A leather spatter shield, 4 mm thick, lies on top of a block in a welding gun's throat. Something must hold it down without tearing it at the screws.

- Two M6 screws with button heads, 52 mm apart, go down into the block.
- Midway between the screws the block's top has a 34 mm hole, its centre 4 mm to one side of the screw line. The leather spans it with nothing beneath.
- Round each screw stands a spacer, 10 mm outside and 3.5 mm high, in a hole of 10.5 mm in the leather.
- The part rests on the spacers and presses on the leather between and around them.
- The shield's flat is 44 mm wide across the screw line, and much longer along it.
- Hot spatter lands on this part directly.
- The shield wears out and is changed with one key.
- 300 a year; no special tooling.

Screw heads alone would bear on little more than the holes' edges. A flat strip spreads their force over a wider band of leather. The spacers stop it 3.5 mm above the block, so the 4 mm leather is squeezed by an eighth wherever the block backs it, however hard the screws are tightened. Over the block's hole it isn't gripped. That leaves about 640 mm² of leather round the two screws, half of what the strip covers, to hold the shield.

I make the strip 72 × 20 mm, which fits well inside the 44 mm flat and reaches 10 mm past each screw. Steel 1.9 mm thick stands up to spatter where plastic would melt.

A laser cuts the outline and both 6.6 mm holes in one go, with no tool to pay for. The corners have a 4 mm radius, so they don't cut into the leather. The strip is blackened against rust.

CAD program (build123d, mm):

```python
"""Shield strip."""

from build123d import *

STRIP_Y = 102
STRIP_HALF = 36
STRIP_T = 1.9
CLEARANCE = {4: (4.5, 8), 5: (5.5, 10), 6: (6.6, 11), 8: (9, 14), 10: (11, 17.5), 12: (13.5, 20)}  # hole, counterbore
SHIELD_SCREWS = [(x, STRIP_Y) for x in (-26, 26)]

with BuildPart() as p:
    with BuildSketch():
        RectangleRounded(2 * STRIP_HALF, 20, 4)
        with Locations(*[(x, 0) for x, _ in SHIELD_SCREWS]):
            Circle(CLEARANCE[6][0] / 2, mode=Mode.SUBTRACT)
    extrude(amount=STRIP_T)

result = p.part
```
